Under the tail of an electric model airplane, a small hatch carries the motor's speed controller. The foam round the hatchway can't hold screws. Design the piece that is fixed in the foam and receives the hatch.

- Hatchway: 33 × 88 mm, corners of 3 mm radius. Datum: its middle, at the level where the hatch bears.
- Hatch: 1.5 mm thick, held by four 2.2 × 6.5 mm tapping screws at ±11.5 mm across and ±40 mm along.
- The controller, 26 mm wide, stands on the hatch from 35 mm ahead of the middle to 20 mm behind it, and must pass through upward.
- Height free above the datum: 10 mm.
- Load: hatch and controller, about 45 g, at 10 g in a landing, so 4.5 N. The screws are undone for service many times.
- Quantity: 1,500 a year.

Tapping screws that come out often want a tough plastic with deep holes, so this is an ABS moulding on a flat parting. Pins on the core form the holes.

The outside is 32.8 × 87.8 mm, which leaves 0.1 mm of glue all round in the hatchway. The window is 28 × 73 mm and clears the controller by 1 mm a side. That makes the long bars only 2.4 mm wide, but the foam supports them along their length. The end bars are 7.4 mm wide and take the screws.

The plate is 2.5 mm thick. A 6.5 mm screw goes 5 mm past the hatch, so each hole stands in a boss, 5 mm across and 4 high, that makes it 6.5 mm deep. The holes narrow from 1.8 to 1.64 mm: the screw starts easily at the wide end, and the core pin draws out. At 4.5 N over four screws, wear of the threads matters more than strength.

The part in CadQuery (millimetres):

```python
"""Belly frame. Bonded into the hatchway; the hatch bears on its underside, at z = 0.

y points forward, and the middle of the hatchway is at x = 0, y = -442.
"""

import cadquery as cq

BOND = 0.1
BELLY_S = (398, 486)
BELLY_HALF = 16.5
BELLY_SCREWS = [(x, -station) for x in (11.5, -11.5) for station in (BELLY_S[0] + 4, BELLY_S[1] - 4)]
ESC = (26, 55, 11)
SERVO_FRAME_T = 2.5
BOSS_D, BOSS_H, PILOT_R = 5, 4, (0.9, 0.82)  # for a 2.2 tapping screw, which enters at the wide end


def window(width, length, corner=3):
    return (
        cq.Workplane("XY", origin=(0, -(BELLY_S[0] + BELLY_S[1]) / 2, 0))
        .rect(width, length)
        .extrude(SERVO_FRAME_T)
        .edges("|Z")
        .fillet(corner)
    )


belly_length = BELLY_S[1] - BELLY_S[0]
frame = window(2 * (BELLY_HALF - BOND), belly_length - 2 * BOND).cut(
    window(ESC[0] + 2, belly_length - 2 * 7.5, 1)
)

bosses = (
    cq.Workplane("XY", origin=(0, 0, SERVO_FRAME_T))
    .pushPoints(BELLY_SCREWS)
    .circle(BOSS_D / 2)
    .extrude(BOSS_H, taper=1)
)

pilot = cq.Solid.makeCone(*PILOT_R, SERVO_FRAME_T + BOSS_H)
pilots = cq.Workplane("XY").pushPoints(BELLY_SCREWS).eachpoint(lambda loc: pilot.moved(loc))

result = frame.union(bosses).cut(pilots)
```
